Three joints of a prosthetic thumb are to share one design of pivot pin, 300 pieces a year. In each joint a link's eye turns beside a steel boss, 0.1 mm away, and the pin stands in the boss from one side only.

| Joint | Eye length | Boss depth | Load |
|---|---|---|---|
| Ring link, tip end | 5 mm | 6.9 mm | 440 N |
| Side link, tip end | 7 mm | 7.2 mm | 385 N |
| Hinge | 4.5 mm | 8.3 mm | 520 N |

- Boss bores are ground to 3.000 mm, eye bores to 3.045 mm.
- Each eye's outer face has a recess 3.8 mm wide and 0.8 mm deep.
- The link must not slide off, and nothing may stand out of either face.
- The links also bend sideways under load.
- Sweat; oiled by the clinic.

The shortest stack, with the link slid in against the boss, sets the length: 5 + 6.9 = 11.9 mm. In the side link's joint this still leaves 4.9 mm in the boss, and in the hinge 7.4 mm.

The shank is ground to 3.015 mm. It presses into the boss by 0.015 mm and runs in the eye with 0.03 mm of play. A head 3.7 mm wide and 0.65 mm high lies in the recess and keeps the link on, with 0.15 mm of end play: 0.05 mm out to the head and 0.1 mm in to the boss. A 0.2 mm chamfer starts the press.

The head's top lies 0.1 mm below the eye's face while the link stands 0.1 mm off the boss, and is flush when the link slides in. A head 0.75 mm high would then stand 0.1 mm out of the face.

The pin is a cantilever. In the side link's joint, 385 N acts 3.2 mm from the boss: 385 × 3.2 / 2.69 mm³ = 460 MPa. Sideways bending adds to this, so I use 420 stainless, turned, hardened and ground. With the thumb wide open the pin can pass its fatigue limit, so a full pinch there must stay occasional.

CAD program (build123d, mm):

```python
"""Thumb end pin."""

from build123d import *

LEAD_IN = 0.2
THUMB_PIN = 3.015
END_PIN_L = 11.9
THUMB_PIN_HEAD = (3.7, 0.8)  # width, and depth of the eye's recess
PIN_END_PLAY = 0.05
SIDE_PLAY = 0.1  # from link to boss; the head lies this far below the eye's face, and is flush when the link slides in


def slab(face, z0, z1, mode=Mode.ADD):
    """Extrudes a flat face from z0 to z1."""
    return extrude(Pos(0, 0, z0) * face, z1 - z0, dir=(0, 0, 1), mode=mode)


def disc(centre, radius):
    return Pos(*centre) * Face(Wire.make_circle(radius))


length = END_PIN_L

with BuildPart() as pin:
    slab(disc((0, 0), THUMB_PIN / 2), -SIDE_PLAY - length, -SIDE_PLAY)
    chamfer(pin.edges().sort_by(Axis.Z)[0], LEAD_IN)
    slab(disc((0, 0), THUMB_PIN_HEAD[0] / 2), PIN_END_PLAY - THUMB_PIN_HEAD[1], -SIDE_PLAY)

result = pin.part
```
